A linear motor's fixed half is a slot between two steel walls lined with magnets. This part joins the walls at the bottom and bolts to the machine bed. Heights are from the bed, lengths from mid-track.

- Walls: 1,350 mm long. Each carries 11.75 mm of magnet and glue, and the magnet faces must stand 9.9 mm apart.
- Wall screws: M6, 23 a side at 60 mm pitch, centred, 6.4 mm up, reaching 11 mm in.
- Wall dowels: 6 mm, at ±510 mm, 6.4 mm up, held 8.8 mm deep.
- Bed screws from below: M6 at ±45 mm, then every 90 mm to ±585 mm.
- Alternative bed screws: M6 passing right across at ±90 mm, then every 120 mm to ±570 mm, 6.4 mm up.
- Load: every 30 mm of track, the walls are pulled together with 255 N, acting 58 mm up.
- Room: a moving part passes 14.2 mm above the bed at its lowest.
- Indoor air, no rust. 300 a year.

The width follows from the gap: 9.9 + 2 × 11.75 = 33.4 mm. It decides the motor's clearance, so the part is sawn and milled from mild steel flat bar and then ground to that width. Nickel plating keeps rust off.

Height is a matter of leverage. The walls pivot on the top edge, and each screw holds two 255 N pulls. At 12.7 mm high, a screw sees 510 × 45.3/6.3 = 3.7 kN. At 10 mm it would be 6.8 kN. The chosen height still leaves 1.5 mm under the moving part.

The wall screws' threads run 14 mm deep from each side, and their tap drillings meet in the middle. Dowel holes are bored straight through at 5.97 mm for a press fit. Bed holes have 9 mm of M6 thread and are drilled through. The crosswise bed screws get plain 6.6 mm holes. The closest holes are 15 mm apart between centres.

CAD program (CadQuery, mm):

```python
"""Spacer."""

import cadquery as cq

WIDTH = 50.8
POLE_PITCH, POLES = 30, 45
TRACK_L = POLES * POLE_PITCH
PLATE_T = 8.7
SPACER_W, SPACER_H = WIDTH - 2 * PLATE_T, 12.7
HOLE_LINE = 6.4
SCREW_PITCH = 60
SCREWS = 23
SCREW_THREAD = 14
MOUNT_FIRST = 90
MOUNT_PITCH = 120
MOUNTS_A_HALF = 5
FOOT_PITCH, FEET = 90, 14  # M6 holes in the base
DOWEL_SPAN = 1020
DOWEL_PRESS = 5.97
M6 = (6, 1, 5)
M6_CLEAR = 6.6
M6_THREAD = 9
LEAD_IN = 0.3


def row(count, pitch):
    """Evenly spaced places, centred on zero."""
    return [(k - (count - 1) / 2) * pitch for k in range(count)]


SCREW_YS = row(SCREWS, SCREW_PITCH)
MOUNT_YS = sorted(way * (MOUNT_FIRST + k * MOUNT_PITCH) for way in (-1, 1) for k in range(MOUNTS_A_HALF))
FOOT_YS = row(FEET, FOOT_PITCH)
DOWEL_YS = row(2, DOWEL_SPAN)
DOWN = (0, 0, -1)


def facing(way, point):
    """A plane on a face that looks that way, with its x along the spacer."""
    return cq.Plane(origin=point, xDir=(0, 1, 0), normal=way)


def hole(*steps, lead_in=LEAD_IN):
    """The room of a stepped hole below z = 0; each step is (diameter, depth)."""
    corners, top = [(0, 0), (steps[0][0] / 2 + lead_in, 0)], lead_in
    for d, depth in steps:
        corners += [(d / 2, -top), (d / 2, -depth)]
        top = depth
    corners.append((0, -top))
    return cq.Workplane("XZ").polyline(corners).close().revolve(360, (0, 0, 0), (0, 1, 0)).val()


def holes(plane, ys, room):
    """The same hole at each place along the spacer."""
    return cq.Workplane(plane).pushPoints([(y, 0) for y in ys]).eachpoint(lambda loc: room.moved(loc), True)


spacer = cq.Workplane("XY").box(SPACER_W, TRACK_L, SPACER_H, centered=(True, True, False))

screw = hole((M6[0], SCREW_THREAD), (M6[2], SPACER_W / 2))
dowel = hole((DOWEL_PRESS, SPACER_W / 2))
for way in (-1, 1):
    side = facing((way, 0, 0), (way * SPACER_W / 2, 0, HOLE_LINE))
    # the bores from the two sides meet in the middle and stay separate faces
    spacer = spacer.cut(holes(side, SCREW_YS, screw), clean=False)
    spacer = spacer.cut(holes(side, DOWEL_YS, dowel), clean=False)

mounts = (
    cq.Workplane("YZ", origin=(0, 0, HOLE_LINE))
    .pushPoints([(y, 0) for y in MOUNT_YS])
    .circle(M6_CLEAR / 2)
    .extrude(SPACER_W, both=True)
)
spacer = spacer.cut(mounts, clean=False)

foot = hole((M6[0], M6_THREAD), (M6[2], SPACER_H))
spacer = spacer.cut(holes(facing(DOWN, (0, 0, 0)), FOOT_YS, foot), clean=False)

result = spacer
```
